The lid of a sealed centrifuge rotor is drawn down by a hand knob. This part, fixed on top of the steel yoke, is what the knob screws onto, and it seals the lid's middle.

Datum: rotor axis, z = 0 on the yoke's top.

- Yoke: recess 52 mm across, 6 deep; four M3 holes at radius 19; M3 × 8 cap screws, heads 5.5 × 3.
- Knob: M28 × 1.5 internal thread, starting 16 mm above the end of its nose. The nose is 35 outside, 29 inside, chamfered 1.6 outside, and must land at z = −1 with 9 mm of thread engaged.
- Lid: a tube of 52 mm bore comes down to z = 0.6.
- O-rings 48 × 2.5 seal it to the tube and to the recess.
- An 8 mm pin moves down the axis.
- Thread pull: about 600 N, of which the nose returns 410 N.
- Wet, autoclaved at 121 °C; 500 a year.

It meets spills, steam and a greased thread, at low stress, so 316 stainless will do. It is turned from both ends; the well and the screw holes are milled.

The base is a cup of 51.96 mm, a close pilot in the recess. Two grooves, 3.3 mm wide, hold the O-rings. The lower has a root of 48 mm, for 20% squeeze. The upper has 48.3, which leaves 1.85 mm for the 2.5 mm cord: 26%, rather tight, at some cost in closing force.

Inside the cup a well drops to z = −1, where the nose lands. The chamfered nose touches out to a radius of 15.9; the screw recesses begin at 16, so it lands just inside them. A foot of 28.4 mm guides the nose's 29 mm bore.

The thread ends at z = 24, which gives 24 + 1 − 16 = 9 mm of engagement. A 25.6 mm relief below lets the threading tool run out, and a 21 mm bore passes the pin.

The model, in CadQuery:

```python
"""Spigot."""

import cadquery as cq

PLACES = 4
FIT, CHAMFER = 0.04, 0.5  # the play of a pilot comes off the shaft
GLAND_W = 3.3
GLAND_H = 2
RECESS_D = 52
RECESS_H = 6
TOP_SCREW_R = 19
THREAD_D = 28
THREAD_L = 15
THREAD_CHAMFER = 1.2
SPIGOT_H = 24
SPIGOT_BORE = 21
RELIEF_D = 25.6
FOOT_D = 28.4
CUP_D, CUP_H, WELL_D, WELL_Z = RECESS_D - FIT, 6, 45.5, -1
HUB_RING_Z = 3.15
HUB_GROOVE = 48.3
PILOT_RING, PILOT_RING_Z = RECESS_D - 2 * GLAND_H, -2.8
TOP_CLEAR, TOP_SINK_D, TOP_SINK_H = 3.4, 6, 3.1


def level(z):
    """The level workplane at this height."""
    return cq.Workplane("XY", origin=(0, 0, z))


def groove(root, outside, z, width):
    """The ring that a groove takes out of a shaft."""
    return level(z - width / 2).circle(outside / 2).circle(root / 2).extrude(width)


run_out = SPIGOT_H - THREAD_L
spigot = (
    level(-RECESS_H)
    .circle(CUP_D / 2)
    .extrude(CUP_H + RECESS_H)
    .edges("%CIRCLE")
    .chamfer(CHAMFER)
    .cut(groove(HUB_GROOVE, CUP_D, HUB_RING_Z, GLAND_W))
    .cut(groove(PILOT_RING, CUP_D, PILOT_RING_Z, GLAND_W))
    # the well, round the foot
    .cut(level(WELL_Z).circle(WELL_D / 2).circle(FOOT_D / 2).extrude(CUP_H - WELL_Z))
    .copyWorkplane(level(WELL_Z))
    .polarArray(TOP_SCREW_R, 45, 360, PLACES)
    .cboreHole(TOP_CLEAR, TOP_SINK_D, TOP_SINK_H)
    # the relief and the thread
    .union(level(CUP_H).circle(RELIEF_D / 2).extrude(run_out - CUP_H))
    .union(level(run_out).circle(THREAD_D / 2).extrude(THREAD_L))
    .copyWorkplane(level(SPIGOT_H))
    .hole(SPIGOT_BORE)
    .faces(">Z")
    .edges()
    .chamfer(THREAD_CHAMFER)
)

result = spigot
```
